Behind the tilting head of a toy aircraft's camera goes a cover that must also limit the tilt, from level to 45 degrees down. With the tilt axis as origin and y forward, the head is 18 x 11.6 mm with 0.8 mm corners and open at y = -1.6, the opening being 15.8 x 9.4 mm; a flat cable 6 mm wide leaves it at z = 2. The fixed case starts at y = -7 with a window 14.7 mm wide, and inside it are a floor at z = -3.6, a ceiling at z = 4.6 and an obstacle at y = -10.1. A user may push the lens with 5 N, 8.3 mm ahead of the axis; 30,000 are wanted a year.

The case already offers a floor and a ceiling, so I let the cover reach between them. It is a 1.2 mm ABS plate with two tongues that pass through the window. With the head level, their undersides lie on the floor. They end 8.9 mm behind the axis, where the upper edge of each tip meets the ceiling at exactly 45 degrees.

The push makes 5 x 8.3 = 42 N mm. That is 3 N on each tongue at the floor's edge, 7 mm behind the axis, or 2.6 N at the ceiling, 8 mm behind it. The tongues are 1.6 mm thick, 5 mm deep at the root and 1.2 mm at the tip, which keeps the bending near 3 MPa. The wedge also gives them draft.

Two spigots enter the head's opening with 0.1 mm to spare at each side and locate the plate while it is glued. A slot of 7 x 1.4 mm lets the flat cable through. The piece moulds without slides.

CAD program (FreeCAD, mm):

```python
"""Head back."""

import math
import FreeCAD as App
import Part
from FreeCAD import Vector

WALL = 1.2  # of the hard mouldings
DRAFT = 1
SLIM_DRAFT = 0.6  # on the undersides of the tongues
CASE_FRONT = -7
LID_H = 5.8
BASE_H = 4.8
HEAD_W = 18
HEAD_H = 11.6
HEAD_R = 0.8
HEAD_BACK = -1.6
TILT = 45
STOP_X, STOP_W, STOP_ROOT_H, STOP_Z = 5.8, 1.6, 5, WALL - BASE_H  # two tongues play between floor and ceiling of the case
STOP_L = (LID_H - WALL - (STOP_Z + WALL) * math.cos(math.radians(TILT))) / math.sin(math.radians(TILT))
FLAT_SLOT = (7, 1.4)
FLAT_Z = 2


def lean(height, angle=DRAFT):
    return abs(height) * math.tan(math.radians(angle))


def stop_tongue():
    """A wedge, deep at its root: its underside lies on the floor of the case, and its tip meets the ceiling."""
    root = HEAD_BACK - WALL
    sections = []
    for y, top in ((root, STOP_Z + STOP_ROOT_H), (-STOP_L, STOP_Z + WALL)):
        bottom = STOP_Z + math.copysign(lean(CASE_FRONT - y, SLIM_DRAFT), CASE_FRONT - y)
        x = STOP_W / 2 - lean(root - y)
        sections.append(Part.makePolygon([
            Vector(-x, y, bottom),
            Vector(x, y, bottom),
            Vector(x, y, top),
            Vector(-x, y, top),
            Vector(-x, y, bottom),
        ]))
    return Part.makeLoft(sections, True)


back = Part.makeBox(HEAD_W, WALL, HEAD_H, Vector(-HEAD_W / 2, HEAD_BACK - WALL, -HEAD_H / 2))
corners = [e for e in back.Edges if e.BoundBox.YLength > WALL / 2]
back = back.makeFillet(HEAD_R, corners)

additions = []
for side in (1, -1):  # spigots
    x = side * (HEAD_W / 2 - WALL - 0.5)
    additions.append(Part.makeBox(1, WALL, HEAD_H - 2 * WALL, Vector(x - 0.5, HEAD_BACK, WALL - HEAD_H / 2)))
for side in (1, -1):
    additions.append(stop_tongue().translated(Vector(side * STOP_X, 0, 0)))
back = back.multiFuse(additions).removeSplitter()

# slot for the flat cable
slot_w, slot_h = FLAT_SLOT
slot = Part.makeBox(slot_w, WALL, slot_h, Vector(-slot_w / 2, HEAD_BACK - WALL, FLAT_Z - slot_h / 2))
back = back.cut(slot)

result = back
Part.show(result)
```
